This part joins a pump head and its motor on the two sides of a 1.5 mm case wall, and must keep them in line. Take the drive axis and the wall's outer face as datums, x across and y up.

From behind, a motor carrier comes through the wall with a 43.95 mm spigot that ends 3.5 mm in front of it. Four M5 screws on a 47.14 mm square end 5.5 mm in front. From the front, the head is held by two M5 screws at (±38, -28.5), whose ends stop 1.5 mm from the wall. It is located by 8 mm dowels at (±26.5, -35.5), which enter its 8.1 mm holes. The head's back must stand 6 mm off the wall for its drive to engage.

The head is 108 mm wide and reaches 44 below the axis, with 18 mm radii at its lower corners. Above, its sides slope in from (±54, 26.5) to (±34.5, 54), where its arched top begins. Nothing should show beyond it. Motor torque peaks at 1.9 N m. The head comes off often. Make 2,000 a year.

The wall is too thin to locate or hold threads, so the plate does both. It is 6 mm 304, which sets the head's distance and gives the motor screws 5.5 mm of thread and the head screws 4.5.

The outline is laser-cut, 107 mm wide and 42 mm deep below the axis, with its corners cut off inside the head's radii and slopes, so it stays hidden behind the head.

A 44 mm bore takes the carrier's spigot with 0.05 mm of play. The dowel holes are 7.975 mm, a light press, so the dowels stay in the plate when the head comes off. They stand 53 mm apart, so torque loads them with only 1,900 / 53 = 36 N each.

The laser cuts the bore small. Bore, dowel holes and six M5 threads are then finished in one set-up, because their positions to each other decide whether motor and head line up.

The part in build123d (millimetres):

```python
"""Mounting plate."""

from build123d import *

MOTOR_PITCH = 47.14
MOTOR_HOLES = [(x * MOTOR_PITCH / 2, y * MOTOR_PITCH / 2) for x in (-1, 1) for y in (-1, 1)]
SPIGOT_D = 44
PLATE_T, PLATE_SIDE = 6, [(35, -42), (53.5, -26), (53.5, 24), (38, 45)]
BOLTS = [(-38, -28.5), (38, -28.5)]
PEGS = [(-26.5, -35.5), (26.5, -35.5)]
PEG_D = 8
SNUG = 0.025


def plate_outline():
    with BuildSketch() as outline:
        Polygon(*PLATE_SIDE, *[(-x, y) for x, y in PLATE_SIDE[::-1]], align=None)
        fillet(outline.vertices(), 3)
    return outline.sketch


with BuildPart() as plate:
    extrude(plate_outline(), PLATE_T)
    Hole(SPIGOT_D / 2)
    with Locations(*MOTOR_HOLES, *BOLTS):
        Hole(2.5)  # M5
    with Locations(*PEGS):
        Hole((PEG_D - SNUG) / 2)

result = plate.part
```
